A toy's 2.4 GHz radio receives through an aerial that stands on its main board. Indoor range should reach 15 m.

Interfaces, from the hole's axis at the board's top face:
- the hole is 0.7 mm across, through a 1.6 mm board, and the joint is soldered;
- there is 6 mm of free space under the board;
- the root of the toy's moving tail sweeps over the hole, from 17.6 mm above the board upward and to 7 mm ahead of the axis;
- metal motors begin 32 mm ahead.

Nothing may touch the aerial as the tail moves. It carries only its own weight and must keep its shape through assembly by hand. The yearly need is 200,000.

At 2.4 GHz a wave is 125 mm long, and a quarter of it, 31 mm, makes a simple aerial. A straight wire of that length would run into the tail.

So it stands up 8 mm, bends forward by 50 degrees on a 3 mm radius, and runs on for 20.4 mm. At the height where the tail's sweep begins, it is already about 10 mm ahead of the hole, and it passes the sweep's lower edge with about 1.5 mm to spare. Its end is about 17 mm ahead, well short of the motors.

The wire is spring-hard phosphor bronze, 0.6 mm thick, which holds the bend under its own weight and fits the hole with 0.05 mm all round. It is tinned so that it solders readily. A foot of 2.4 mm passes through the board and leaves 0.8 mm for the joint. One bend is all the forming it needs; the tool bends it somewhat past 50 degrees, as hard wire springs back.

Soft copper would not keep its shape through assembly by hand. It yields at about 70 N/mm², which a push of 0.05 N at the wire's end reaches. Pushed more than about 0.5 mm, the end would stay bent, and 2.5 mm of lasting bend there uses up the gap to the tail. The bronze yields at about 700 N/mm², so its end takes 0.5 N and springs back from a push of nearly 6 mm. It conducts less well than copper, but its loss at 2.4 GHz, about 0.3 ohm beside some 30 ohm of radiation, takes only about 1% of the power.

CAD program (CadQuery, mm):

```python
"""Aerial. It stands in the board, and leans forward to clear the tail's root."""

import math
import cadquery as cq

BOARD_T = 1.6
AERIAL_D = 0.6      # spring-hard phosphor bronze, tinned
AERIAL_L = 31
AERIAL_FOOT, AERIAL_BEND = BOARD_T + 0.8, (8, 3, 50)      # its bend: height, radius, angle


def aerial_end():
    """The length of the aerial beyond its bend."""
    high, radius, angle = AERIAL_BEND
    return round(AERIAL_L - high - radius * math.radians(angle), 1)


high, radius, angle = AERIAL_BEND
lean = math.radians(angle)
bend = (radius * (1 - math.cos(lean)), high + radius * math.sin(lean))

path = (
    cq.Workplane("XZ")
    .moveTo(0, -AERIAL_FOOT)
    .lineTo(0, high)
    .tangentArcPoint(bend, relative=False)
    .lineTo(bend[0] + aerial_end() * math.sin(lean), bend[1] + aerial_end() * math.cos(lean))
)
wire = cq.Workplane("XY", origin=(0, 0, -AERIAL_FOOT)).circle(AERIAL_D / 2).sweep(path)

result = wire
```
